A needle carrier swings under an arm on this shaft, which must also let a 0.45 mm capillary and a 1 mm lead pass along its axis. The datum is the upper face of the carrier's gear. Below it lie the gear, 3.5 thick, and a recess 2.2 deep in the carrier, both bored 10.05; three M3 screws come up through them on a 9.3 mm radius. Above it, two ball bearings of 12 × 21 × 5 sit at 3.5 to 8.5 and 11.5 to 16.5, with inner rings 14.9 across and a 3 mm spacer between these rings, so that the nut's clamp reaches the shaft's collar without loading the balls. Then come a second 3 mm spacer and an M12×1 nut, 6 high. The needle is 100 mm off the axis and may be pushed up with 68 N; the drive turns with 0.9 Nm at most. Production is 2,000 a year.

All but the three screw holes is round and concentric, so I turn it from 303 stainless, which cuts well and needs no plating on the seats. Bearing seats, thread and bore come from one chucking, to run true to each other.

A 26 mm flange, 3 thick, carries the three M3 threads. Below it a 9.97 spigot, 5.5 long, centres both gear and carrier. Above it a collar of 14.5 touches only the lower bearing's inner ring. The seat is 12.01 mm for a light press, and ends in a relief before the M12×1 thread.

The bore is 6 mm, which takes both leads and a rubber plug that grips them. It costs little strength: 68 N at 100 mm is 6.8 Nm, and the 12 mm section with a 6 mm bore has 159 mm³, so it sees 43 N/mm².

The part in build123d (millimetres):

```python
"""Theta shaft. Hollow for the capillary and the lead; z = 0 is the face that the gear is screwed to."""

import math
from build123d import *

UP = (0, 0, 1)
HUB_R = 9.3
HUB_SCREWS = [(HUB_R * math.cos(math.radians(a)), HUB_R * math.sin(math.radians(a))) for a in (60, 180, 300)]
PORT_CONE = 40
TUBE_D = 1.6
FERRULE_NOSE = 1.9
FERRULE_AT = 8.5
COARSE = {3: 0.5, 4: 0.7, 5: 0.8, 8: 1.25}


def outline(*points, r=0):
    area = sum(a[0] * b[1] - a[1] * b[0] for a, b in zip(points, points[1:] + points[:1]))
    with BuildSketch(mode=Mode.PRIVATE) as sketch:
        Polygon(*(points if area > 0 else points[::-1]), align=None)
        if r:
            fillet(sketch.vertices(), r)
    return sketch.sketch


def turned(profile, at=(0, 0, 0), mode=Mode.ADD):
    """Revolves a closed list of (diameter, z) about an upright axis."""
    section = Plane.XZ.shift_origin((at[0], 0, at[2])).offset(-at[1]) * outline(*[(d / 2, z) for d, z in profile])
    return revolve(section.faces(), Axis(at, UP), mode=mode)


def tapped(at, along, m, depth, through=False, pitch=None):
    return dict(kind="tap", at=at, along=along, d=m, depth=depth, through=through, pitch=pitch or COARSE[m])


def cone_at(d):
    """How deep in a port its cone has this diameter."""
    return FERRULE_AT + (FERRULE_NOSE - d) / 2 / math.tan(math.radians(PORT_CONE / 2))


def first_drill(hole):
    """Diameter and full depth of the drill that opens a hole."""
    if hole["kind"] == "tap":
        return round(hole["d"] - hole["pitch"] + 0.001, 1), hole["depth"] + 2 * hole["pitch"]
    if hole["kind"] == "ream":
        return round(hole["d"] - (0.2 if hole["d"] < 13 else 0.5), 1), hole["depth"] + 0.8
    return hole["d"], hole["depth"]


def drill(holes):
    """Cuts a list of holes; blind ones end in the drill's point, bored ones flat."""
    cutters = []
    for hole in holes:
        d, depth, lead = hole["d"], hole["depth"], hole.get("lead", 0)
        steps = [(0, -0.6), (d + 2 * lead, -0.6)] + [(d + 2 * lead, 0), (d, lead)] * bool(lead) + [(d, depth)]
        if hole["kind"] == "cone":
            steps = [(0, cone_at(d)), (d, cone_at(d)), (TUBE_D - 0.1, cone_at(TUBE_D - 0.1)), (0, cone_at(TUBE_D - 0.1))]
        elif hole["through"] or hole["kind"] == "bore":
            steps += [(0, depth)]
        else:
            core, full = first_drill(hole)
            steps += [(core, depth), (core, full)] * (core != d) + [(0, full + 0.3 * core)]
        with BuildPart(mode=Mode.PRIVATE) as cutter:
            turned(steps)
        cutters.append(Plane(hole["at"], z_dir=hole["along"]) * cutter.part.solid())
    add(cutters, mode=Mode.SUBTRACT)


THETA_SHAFT = [(6, -5.5), (9.4, -5.5), (9.97, -5.2), (9.97, 0), (25.4, 0), (26, 0.3), (26, 3), (14.5, 3), (14.5, 3.5), (12.01, 3.5), (12.01, 16.8), (10.6, 16.8), (10.6, 18.8), (12, 18.8), (12, 24.8), (10.6, 25.5), (6, 25.5)]
THETA_SHAFT_HOLES = [tapped((x, y, 0), UP, 3, 3, True) for x, y in HUB_SCREWS]
profile = THETA_SHAFT
holes = THETA_SHAFT_HOLES

with BuildPart() as piece:
    turned(profile)
    if holes:
        drill(holes)

result = piece.part
```
